- Frames a window in a load deck, through which a code reader looks up at carts. It also holds the window's pane.
- Datum: the top of a 10 mm carriage plate. All parts share one centre.
- On the plate lies a 6 mm deck with an opening of 68 × 115 mm, corners R3. Carts rest on the deck and mustn't touch the frame.
- The carriage's own opening is 42.6 × 84.6 mm, corners R5.
- The reader, 62 × 92 mm, sits against the carriage's underside. Its four M3 threads, 8 mm deep, are at ±26 and ±39 mm, with 3.4 mm holes above them in the carriage.
- Pane: clear, 38 × 80 × 2 mm, corners R3.5, to lie just above the reader.
- Clear view wanted: at least 30 × 70 mm.
- Coolant drips and swarf. 200 a year.

The pane has to lie 10 mm down, against the reader, while the frame's edge fills the deck's opening. So I make a flange with a collar below it, milled in one piece from 6061 flat bar. Bent sheet couldn't form the pane's seat.

The flange is 66 × 113 mm, 1 mm clear all round, and 4 mm thick. That sinks an M3 countersunk head fully and keeps the face 2 mm below the carts. The collar, 42 × 84 mm, drops through the carriage with 0.3 mm a side.

A rebate 2.5 mm deep in its lower end takes the pane on a bed of silicone. The 34 × 76 mm opening laps the pane by 2 mm on every side, so the reader below traps it. Beside the rebate 1.7 mm of wall remains.

Four M3 screws run through frame and carriage into the reader and hold all three. The face also has a shallow groove, 3 × 66 mm. Tumbling takes off the burrs.

The opening is a well 12 mm deep with no drain, and drips would seep past the edge of a loose pane to the reader. So the pane is bedded in its rebate with neutral-cure silicone, pressed in flush with the collar's end and left to cure before the reader goes on. That leaves 0.5 mm for the bed, or 0.3 mm if the pane's acrylic sheet runs to 2.2 mm; in a rebate of 2.1 mm such a pane would stand out and hold the reader off the carriage.

The flange gets a bead under it too, outside the screw holes, and each screw a dab under its head, or drips would follow the screws down to the reader. What squeezes out is wiped off, so that deck and reader lie flat.

Coolant and swarf still gather on the pane and can hide a cart's code, so the well has to be wiped out every shift. A drain through the collar would only lead into the 0.3 mm gap round it, and down to the reader.

The model, in FreeCAD:

```python
"""Window frame. Lies on the carriage, just under the deck's face; its rebate holds the pane against the code reader."""

import FreeCAD as App
import Part
from FreeCAD import Vector

CLEAR = {3: 3.4, 4: 4.5, 5: 5.5, 6: 6.6, 8: 9.0, 10: 11.0}  # clearance holes
SINK = 2.24  # ISO 10642 head, in thread diameters
ENDS = SIDES = (1, -1)
WINDOW_CUT, WINDOW_SCREW, WINDOW_T = (68, 115), (26, 39), 4
WINDOW_VIEW = (34, 76)
WINDOW_COLLAR = (42, 84)
PANE = (38, 80)
PANE_REBATE = 2.5  # the pane and 0.5 of silicone, in which it is bedded flush with the collar's end
WINDOW_GROOVE_X, WINDOW_GROOVE, WINDOW_GROOVE_DEEP = 23, (3, 66), 1.5
CARRIAGE_T = 10


def four(x, y):
    return [(end * x, side * y) for side in SIDES for end in ENDS]


def level(points, z):
    return [Vector(x, y, z) for x, y in points]


def bore(part, places, d, depth):
    """Cuts a round hole down from each place."""
    return part.cut([Part.makeCylinder(d / 2, depth, at - Vector(0, 0, depth)) for at in places])


def countersink(part, places, size, depth):
    part = bore(part, places, CLEAR[size], depth)
    head = SINK * size / 2
    return part.cut([Part.makeCone(0, head, head, at - Vector(0, 0, head)) for at in places])


WINDOW_HOLES = level(four(*WINDOW_SCREW), WINDOW_T)


def rounded(size, radius, z, height, grow=0.0):
    width, length = size[0] + grow, size[1] + grow
    block = Part.makeBox(width, length, height, Vector(-width / 2, -length / 2, z))
    corners = [e for e in block.Edges if e.BoundBox.ZLength > height / 2]
    return block.makeFillet(radius, corners)


def slot(x, size, z, height):
    r = size[0] / 2
    y = size[1] / 2 - r
    outline = Part.Wire([
        Part.LineSegment(Vector(x + r, -y, z), Vector(x + r, y, z)).toShape(),
        Part.Arc(Vector(x + r, y, z), Vector(x, y + r, z), Vector(x - r, y, z)).toShape(),
        Part.LineSegment(Vector(x - r, y, z), Vector(x - r, -y, z)).toShape(),
        Part.Arc(Vector(x - r, -y, z), Vector(x, -y - r, z), Vector(x + r, -y, z)).toShape(),
    ])
    return Part.Face(outline).extrude(Vector(0, 0, height))


flange = rounded(WINDOW_CUT, 3, 0, WINDOW_T, -2)
collar = rounded(WINDOW_COLLAR, 5, -CARRIAGE_T, CARRIAGE_T)
view = rounded(WINDOW_VIEW, 3.5, -CARRIAGE_T, 2 * CARRIAGE_T)
rebate = rounded(PANE, 3.5, -CARRIAGE_T, PANE_REBATE, 0.6)
groove = slot(WINDOW_GROOVE_X, WINDOW_GROOVE, WINDOW_T - WINDOW_GROOVE_DEEP, WINDOW_GROOVE_DEEP)

frame = flange.fuse(collar).removeSplitter()
frame = frame.cut(view).cut(rebate).cut(groove)
frame = countersink(frame, WINDOW_HOLES, 3, WINDOW_T)

result = frame.removeSplitter()
Part.show(result)
```
